- Job: takes the drive from the waist motor of a welding robot to a gear wheel. All distances are from the motor's flange face.
- Motor shaft: 16 mm across, 24 long, with a 5 mm wide key from 6.5 to 20.5 and an M5 thread in its end. Its shoulder, 20 across, ends at 3.5.
- Wheel: 96 teeth, module 1.25, hardened, 75 mm from the shaft's axis, with teeth from 41 to 51. The wheel must turn at a quarter of the motor's speed.
- A lip seal for a 28 mm running surface sits between 4 and 11; grease lies beyond it, the dry motor before it.
- Room: a 30 bore from 11 to 19, then a 36 bore to 38. The seal and the 30 bore are in an adapter that goes onto the motor before this part; the three are then mounted together, and this part goes in through the 36 bore. Other gears turn from 60 onward, and anything that holds the part must stay short of them.
- Load: 9.5 N m peak, reversing, at up to 3,100 rpm.
- 1,500 a year.

Turning the 96-tooth wheel at a quarter of the motor's speed takes 24 teeth. At 15 mm pitch radius the peak is 9.5 / 0.015 = 633 N, about 150 MPa at the tooth root over 10 mm of contact. Constant reversing also wears the flanks, so the part is 16MnCr5: turned, hobbed, case-hardened and ground.

The teeth run from 40 to 52, overlapping the wheel by 1 mm at each end. Their tips are 32.5 across and pass the 36 bore, but not the 30 bore, so the pinion goes on after the adapter. Behind them a 26 mm neck lies below the tooth roots, so the hob can run out.

The hub is 28 across and serves as the seal's running surface. The 16 bore has a keyway that ends in a 22 mm groove, where the slotting tool and its chips run out. Beyond the shaft the bore narrows to 5.5, for an M5 screw that draws the pinion onto the shaft, until the hub meets the shoulder at 3.5. With a sealing washer, its head ends at 58, clear of the gears at 60.

CAD program (CadQuery, mm):

```python
"""J1 pinion."""

from math import acos, cos, degrees, pi, radians, sin, tan
import cadquery as cq

LEAD_IN = 0.5
SCREW_CLEARANCE = 5.5
BACKLASH = 0.08
KEY_WIDTH, KEY_WAY = 5, 2.3
MODULE = 1.25
MOTOR_SHAFT, MOTOR_STUB = 16, 24
SPIGOT = 3
PINION_HUB = 28
J1_PAD = 238
J1_ADAPTER = 14
J1_PINION = 24
J1_WHEEL_Z = (201, 211)


def polar(radius, angle):
    return radius * cos(radians(angle)), radius * sin(radians(angle))


def tooth_gaps(module, teeth, start, end, backlash=BACKLASH):
    """A ring around involute teeth of 20 degrees, one of them on +X."""
    pitch = module * teeth / 2
    base, root, tip = pitch * cos(radians(20)), pitch - 1.25 * module, pitch + module

    def involute(r):
        return tan(acos(base / r)) - acos(base / r)

    def at(r, side, tooth):
        half = degrees((pi * module / 2 - backlash) / (2 * pitch) + involute(pitch) - involute(max(r, base)))
        return polar(r, 360 * tooth / teeth + side * half)

    flank = [base + (tip - base) * f for f in (0, 0.1, 0.3, 0.6, 1)]
    gaps = (
        cq.Workplane("XY", origin=(0, 0, start))
        .circle(module * (teeth + 3) / 2)
        .moveTo(*at(root, -1, 0))
    )
    for k in range(teeth):
        gaps = (
            gaps.lineTo(*at(base, -1, k))
            .spline([at(r, -1, k) for r in flank[1:]], includeCurrent=True)
            .lineTo(*at(tip, 1, k))
            .spline([at(r, 1, k) for r in flank[-2::-1]], includeCurrent=True)
            .lineTo(*at(root, 1, k))
        )
        if k < teeth - 1:
            gaps = gaps.lineTo(*at(root, -1, k + 1))
    return gaps.close().extrude(end - start)


# An input pinion on a keyed motor shaft, measured from the motor's face
J1_MOTOR_Z = J1_PAD + J1_ADAPTER
start = J1_MOTOR_Z - J1_WHEEL_Z[1] - 1
end = J1_MOTOR_Z - J1_WHEEL_Z[0] + 1
hub, tip = SPIGOT + 0.5, MOTOR_STUB

hub_r = PINION_HUB / 2
neck_r = round(MODULE * (J1_PINION - 3)) / 2
tip_r = MODULE * (J1_PINION + 2) / 2
shaft_r = MOTOR_SHAFT / 2
screw_r = SCREW_CLEARANCE / 2

outside = [
    (hub_r - LEAD_IN, hub),
    (hub_r, hub + LEAD_IN),
    (hub_r, tip + 5 - LEAD_IN),
    (hub_r - LEAD_IN, tip + 5),
    (neck_r, tip + 5),
    (neck_r, start),
    (tip_r - LEAD_IN, start),
    (tip_r, start + LEAD_IN),
    (tip_r, end - LEAD_IN),
    (tip_r - LEAD_IN, end),
]
bore = [
    (shaft_r + LEAD_IN, hub),
    (shaft_r, hub + LEAD_IN),
    (shaft_r, tip + 1),
    (screw_r + LEAD_IN, tip + 1),
    (screw_r, tip + 1 + LEAD_IN),
    (screw_r, end - LEAD_IN),
    (screw_r + LEAD_IN, end),
]

# half a tooth of turn puts the seam of the blank in a tooth gap
pinion = (
    cq.Workplane("XZ")
    .polyline(outside + bore[::-1])
    .close()
    .revolve(360, (0, 0, 0), (0, 1, 0))
    .rotate((0, 0, 0), (0, 0, 1), 180 / J1_PINION)
)

# the slotting tool and its chips run out into this groove
relief = cq.Workplane("XY", origin=(0, 0, tip - 3)).circle(shaft_r + 3).extrude(4)
keyway = cq.Workplane("XY", origin=(0, 0, hub)).box(
    shaft_r + KEY_WAY, KEY_WIDTH, tip - 1 - hub, centered=(False, True, False)
)

result = (
    pinion.cut(relief)
    .cut(keyway)
    .cut(tooth_gaps(MODULE, J1_PINION, start, end), clean=False)
)
```
